A strain wave reducer's input hub slides on a keyed motor shaft and must be kept from creeping along it.
- Datum: the shaft's end, flush with the hub's end face.
- Shaft: 11 mm, with a central M4 thread. Hub: 25 mm across, with three M3 threads evenly spaced on a 17 mm circle.
- The key carries the torque. Axial force is estimated at 100 N, either way.
- Another part turns 6.5 mm above the shaft's end, everywhere outside a 12 mm circle. M3 screw heads, 3 mm high, must pass under it.
- Speed up to 5,000 rpm, in grease
- 3,650 a year

Shaft and hub end in one plane, so a flat disc can tie them: the M4 screw holds it to the shaft and three M3 screws hold the hub to it. That works in both directions, where a plain washer would only stop the hub from coming off.

Under the turning part there is 6.5 mm, less 3 mm for the screw heads. I take 2.5 mm of mild steel, which leaves 1 mm of air; 100 N over three screws is little for it. The disc is 25 mm across, like the hub, and has 2.3 mm left outside the M3 holes.

The holes are 4.5 and 3.4 mm, so the four screws find their threads despite small errors of position. Everything is symmetrical about the axis, for balance at 5,000 rpm. Laser cutting makes the whole shape in one step and zinc plating protects it in the store.

The model, in CadQuery:

```python
"""End washer."""

import math
import cadquery as cq


def polar(r, angle, about=(0, 0)):
    return about[0] + r * math.cos(math.radians(angle)), about[1] + r * math.sin(math.radians(angle))


def circle_of(r, count, first=0, about=(0, 0)):
    return [polar(r, first + 360 * k / count, about) for k in range(count)]


CLEARANCE = {3: 3.4, 4: 4.5, 5: 5.5}
WASHER_D, WASHER_T, WASHER_SCREWS = 25, 2.5, circle_of(8.5, 3, 60)
MOTOR_END = 4

result = (
    cq.Workplane("XY")
    .circle(WASHER_D / 2)
    .circle(CLEARANCE[MOTOR_END] / 2)
    .pushPoints(WASHER_SCREWS)
    .circle(CLEARANCE[3] / 2)
    .extrude(WASHER_T)
)
```
